- Three needle threads must be drawn over a fixed edge while a sewing machine's needles are near their lowest point, to take up slack.
- Datum: an M3 thread in the head's flat front cover; distances in mm from its centre, and outward from the cover's face.
- The threads come down 7.2 to the left of the screw, 8, 11.5 and 15 out from the cover.
- A moving eyelet on the needle lever passes further left; its edge comes within 10.3 of the screw at the height of the highest setting, and within 10.7 from 2.5 below the screw downward.
- The edge's highest setting is 2.5 above the screw, and it must be adjustable downward by at least 5.
- Thread pull: up to 10 N in all, downward, 4,500 times a minute. Synthetic thread cuts into soft steel.
- One per machine, 400 machines a year.

The edge has to stand out from a flat cover, so I bend it from one piece of 1.5 mm sheet: a small plate for the screw and a finger at right angles to it.

The finger reaches 18.7 mm out, past the last thread at 15 mm. It lies 6.5 to 8 mm left of the screw and clears the moving eyelet by 2.3 mm at the highest setting. It stands on edge, 5 mm high, so the 10 N pull bends it the stiff way, with about 20 MPa.

A curved slot, 3.4 mm wide, lets the plate drop by 5.5 mm on its single M3 screw. That sets how much thread is taken up. It also brings the finger up to 2.5 mm nearer the eyelet. At the full drop that leaves 0.2 mm, no more than the screw's play in the slot, so the eyelet may strike the finger there. At a drop of 5 mm the finger is 2 mm nearer, and 0.7 mm is left. So 5 mm is the limit, and low settings must be checked by turning the machine by hand.

DC01 sheet bends well with a 1.5 mm inside radius, but thread would soon groove it. The piece is therefore laser-cut, bent, and only then case-hardened, and nickel-plated to keep it smooth and free of rust.

Square laser-cut corners on the finger's upper edge would fray the threads, and plating doesn't smooth them. Both corners are therefore rounded to 0.5 mm along the whole finger. The rounding runs on round the tip and back along the lower edge, so that the threads meet no sharp corner when they are laid over the finger either. It is done after bending, and the upper edge is then polished, before the piece is hardened.

The model, in CadQuery:

```python
"""Needle take-up. The threads draw over its finger as the lever's eyelet ends its stroke.

The model's x points up, y to the left, and z out from the cover's face.
At the highest setting the screw's centre is at x = 204.5, y = -5.
The constants are places on the machine: v to the right, z upward."""

from math import atan2, cos, hypot, radians, sin
import cadquery as cq

TAKE_UP_SCREW = (-104.5, 204.5)
FINGER_V, FINGER_Z = -109.5, (202, 207)

t = 1.5
r = 1.5  # inside radius of the bend
allowance = radians(90) * (r + 0.38 * t)

(v, z), (low, top) = TAKE_UP_SCREW, FINGER_Z

# the plate; the finger's bend begins at y = 0
plate = (
    cq.Workplane("XY")
    .polyline([(197, -0.2), (207, -17), (217, -6), (211, -0.2)])
    .close()
    .extrude(t)
)
plate = plate.edges("|Z").edges(">X").fillet(3)
plate = plate.edges("|Z").edges("<Y").fillet(2)
plate = plate.edges("|Z").edges(">Y").fillet(1)

# the curved slot sets the finger's height
slot_x, slot_y = z - 0.25, FINGER_V - v - 7.85
slot_r, slot_width = hypot(0.25, 7.85), 3.4
start, end = atan2(7.85, 0.25), atan2(5.35, 5.75)


def slot_point(radius, angle):
    return (slot_x + radius * cos(angle), slot_y + radius * sin(angle))


outer, inner = slot_r + slot_width / 2, slot_r - slot_width / 2
middle = (start + end) / 2
slot = (
    cq.Workplane("XY")
    .moveTo(*slot_point(outer, start))
    .threePointArc(slot_point(outer, middle), slot_point(outer, end))
    .tangentArcPoint(slot_point(inner, end), relative=False)
    .threePointArc(slot_point(inner, middle), slot_point(inner, start))
    .tangentArcPoint(slot_point(outer, start), relative=False)
    .close()
    .extrude(t)
)

# the finger, 19 long in the blank, bent up square to the plate
tip = r + t + 19 - allowance
c = cos(radians(45))
finger = (
    cq.Workplane("YZ", origin=(low, 0, 0))
    .moveTo(-0.2, 0)
    .lineTo(0, 0)
    .threePointArc(((r + t) * c, (r + t) * (1 - c)), (r + t, r + t))
    .lineTo(r + t, tip)
    .lineTo(r, tip)
    .lineTo(r, r + t)
    .threePointArc((r * c, r + t - r * c), (0, t))
    .lineTo(-0.2, t)
    .close()
    .extrude(top - low)
    .edges("|Y")
    .edges(">Z")
    .fillet(2)
)

# rounded for the threads; the rounding follows the long edges through bend and tip
# the upper edge is polished before hardening
finger = finger.edges("|Z").edges(">Z").fillet(0.5)

result = plate.cut(slot).union(finger)
```
